A kettle's plastic grip is carried at one end only. This piece runs through it and takes the pull into a steel neck. Distances run from the grip's free end, along the grip's straight axis.

- End nut: M4, at the free end. Its thread runs from 1.2 to 8.5 mm beyond the datum, and it clamps the grip lengthwise.
- Grip: straight bore, at least 6.1 mm from 6 mm inward, and 4.5 mm before that. It ends at 103 mm.
- Neck: 1.5 mm stainless channel that starts where the grip ends. The inside of its crown curves down at 56 mm radius, about a centre 81.9 mm along and 46.6 mm below the axis.
- Lift: 75 N upward at 60 mm, without lasting bend.
- 100,000 needed a year.

The lift sets the diameter. The joint to the neck can begin about 109 mm along, so 75 N acts on a lever of 49 mm, or 3.7 N·m. A 6 mm rod has a section modulus of 21.2 mm³ and sees about 175 MPa. At 5 mm it would be 300 MPa. The rod is 304, which welds to the neck and yields at about 210 MPa even where the weld softens it.

The rod is straight for 104.8 mm, so the grip slides over it. It then bends down at 9 mm radius and follows the crown on a 53 mm centreline for almost 12 mm. That leg lies against the steel along its length and is laser welded down both sides.

The free end is reduced and threaded M4 for 14 mm. The shoulder sits 8.5 mm in, clear of the step in the grip's bore, so the nut clamps the grip and not the rod.

CAD program (FreeCAD, mm):

```python
"""Grip core. The grip's free end is at the origin, its axis runs along +Z into the neck, and +X is down.

NECK and TIP are places in the standing kettle: across from its centre, and up from the stove.
CORE_ANGLE and CORE_END are measured there too, from the horizontal.
"""

import FreeCAD as App
import Part
from FreeCAD import Vector
from math import acos, cos, degrees, radians, sin

NECK = Vector(26, 132, 0)
NECK_R = 57.5
NECK_T = 1.5
TIP, CORE_ANGLE = Vector(-60, 170.5, 0), 5.5
CORE_D = 6
STUD_D = 4
STUD_L = 14
CORE_IN_TIP = 5.5
CORE_BEND_R, CORE_END = 9, 51.5  # its welded leg ends at this angle on the neck's arc
CORE_SEAT_R = NECK_R - NECK_T - CORE_D / 2
REACH, TURN = TIP - NECK, radians(-CORE_ANGLE)
CORE_START = Vector(
    REACH.x * cos(TURN) - REACH.y * sin(TURN),
    REACH.x * sin(TURN) + REACH.y * cos(TURN),
    0,
)
CORE_BEND = degrees(acos((CORE_START.y - CORE_BEND_R) / (CORE_SEAT_R - CORE_BEND_R)))
CORE_RUN = (CORE_SEAT_R - CORE_BEND_R) * sin(radians(CORE_BEND)) - CORE_START.x
CORE_LEG = CORE_ANGLE + 90 - CORE_BEND - CORE_END


def on_arc(center, radius, angle):
    """The point at an angle on an arc."""
    a = radians(angle)
    return center + Vector(radius * cos(a), 0, radius * sin(a))


shoulder = Vector(0, 0, STUD_L - CORE_IN_TIP)
bend = Vector(CORE_BEND_R, 0, CORE_RUN)
seat = Vector(CORE_START.y, 0, -CORE_START.x)
bend_start = Vector(0, 0, CORE_RUN)
bend_end = on_arc(bend, CORE_BEND_R, 180 - CORE_BEND)
path = Part.Wire([
    Part.LineSegment(shoulder, bend_start).toShape(),
    Part.Arc(
        bend_start,
        on_arc(bend, CORE_BEND_R, 180 - CORE_BEND / 2),
        bend_end,
    ).toShape(),
    Part.Arc(
        bend_end,
        on_arc(seat, CORE_SEAT_R, 180 - CORE_BEND - CORE_LEG / 2),
        on_arc(seat, CORE_SEAT_R, 180 - CORE_BEND - CORE_LEG),
    ).toShape(),
])
stud = Part.makeCylinder(STUD_D / 2, STUD_L, Vector(0, 0, -CORE_IN_TIP))
profile = Part.Wire(Part.Circle(shoulder, Vector(0, 0, 1), CORE_D / 2).toShape())
core = path.makePipeShell([profile], True, False).fuse(stud).removeSplitter()

result = core
Part.show(result)
```
